- Upright shaft that turns a robot's 2 kg cargo door through 105 degrees.
- Datum: top face of the lower bush, z = 0, in mm.
- Bushes: 8 mm bore. The lower one is 8 long, below z = 0, and carries the weight. The upper one runs from z 461 to 469.
- Slip coupling: 8 mm bore, z 470 to 480, drives with 1.5 N m.
- Two door arms: hubs 10 high, bore 12.05, mid-heights z 94 and 394, pointing to 138 degrees.
- Stop lever: the same hub, mid-height z 5.5, pointing to 60 degrees.
- All three hubs are drilled across for 4 mm pins, square to their arm.
- Worst load: 50 N on the open door, 325 mm out, held by the stop lever at a radius of 23 mm: 16 N m, and 700 N across the shaft.
- Drinks may drip on it. 2,000 a year.

The hubs ask for 12 mm and the bushes for 8 mm, so I start from 12 mm bright bar and turn only the ends. Stainless 303 machines freely and needs no plating, which would spoil the fits.

The journals are 7.95 mm. The lower shoulder rests on the bush and carries the door. The upper shoulder is at z = 460, which leaves 1 mm of end play under the upper bush. The upper journal is 19 mm long: it passes the bush and enters the coupling by 9 mm.

The push on the open door runs from the arms to the stop lever, which spares the motor. At the lever's cross hole about 240 mm³ is left against twisting: 16,250 / 240 = 68 MPa. The 700 N adds about 90 MPa of bending there. Together that is some 150 MPa, below the bar's yield.

The three holes are drilled in one jig, the lever's 78 degrees from the arms'. This fixes where the door stops, with nothing to adjust.

CAD program (OpenSCAD, mm):

```openscad
// Door shaft.

$fn = 96;

BOTTOM_T = 6;
COVER_T = 4;
FLOOR_T = 6;
POST_L = 170;
UPRIGHT_L = 465;
PLATE_Z = 83;
BOTTOM_TOP = PLATE_Z + BOTTOM_T;
COVER_Z = BOTTOM_TOP + POST_L;
COVER_TOP = COVER_Z + COVER_T;
FLOOR_Z = COVER_TOP + POST_L;
FLOOR_TOP = FLOOR_Z + FLOOR_T;
TRAY_Z = FLOOR_TOP + UPRIGHT_L;
SHAFT_D = 12;
JOURNAL_D = 7.95;
JOURNAL_L = 8;
NECK_L = 19;
END_PLAY = 1;
DOOR_BUSH = [8, 12, 8, 16, 2];
SHAFT_Z = FLOOR_TOP + DOOR_BUSH[4];
SHAFT_L = TRAY_Z - DOOR_BUSH[4] - END_PLAY - SHAFT_Z;
ARM_LEVELS = [530, 830];
ARM_T = 10;
ARM_ANGLE = 138;
ARM_HUB = 20;
PIN_D = 4;
LEVER_Z = SHAFT_Z + 0.5;
LEVER_ANGLE = 60;

// A profile of (radius, z) corners revolved about z.
module turned(profile) {
    rotate_extrude() polygon(profile);
}

// A pin through a hub that stands at z, square to the hub's arm.
module cross_pin(z, degrees) {
    translate([0, 0, z + ARM_T / 2])
        rotate([0, 0, degrees])
            rotate([-90, 0, 0])
                cylinder(d = PIN_D, h = ARM_HUB, center = true);
}

journal = JOURNAL_D / 2;
bar = SHAFT_D / 2;
top = SHAFT_L + NECK_L;

module shaft() {
    difference() {
        turned([
            [0, -JOURNAL_L], [journal - 0.5, -JOURNAL_L], [journal, 0.5 - JOURNAL_L],
            [journal, 0], [bar - 0.3, 0], [bar, 0.3],
            [bar, SHAFT_L - 0.3], [bar - 0.3, SHAFT_L], [journal, SHAFT_L],
            [journal, top - 0.5], [journal - 0.5, top], [0, top]
        ]);
        for (z = ARM_LEVELS)
            cross_pin(z - SHAFT_Z, ARM_ANGLE);
        cross_pin(LEVER_Z - SHAFT_Z, LEVER_ANGLE);
    }
}

shaft();
```
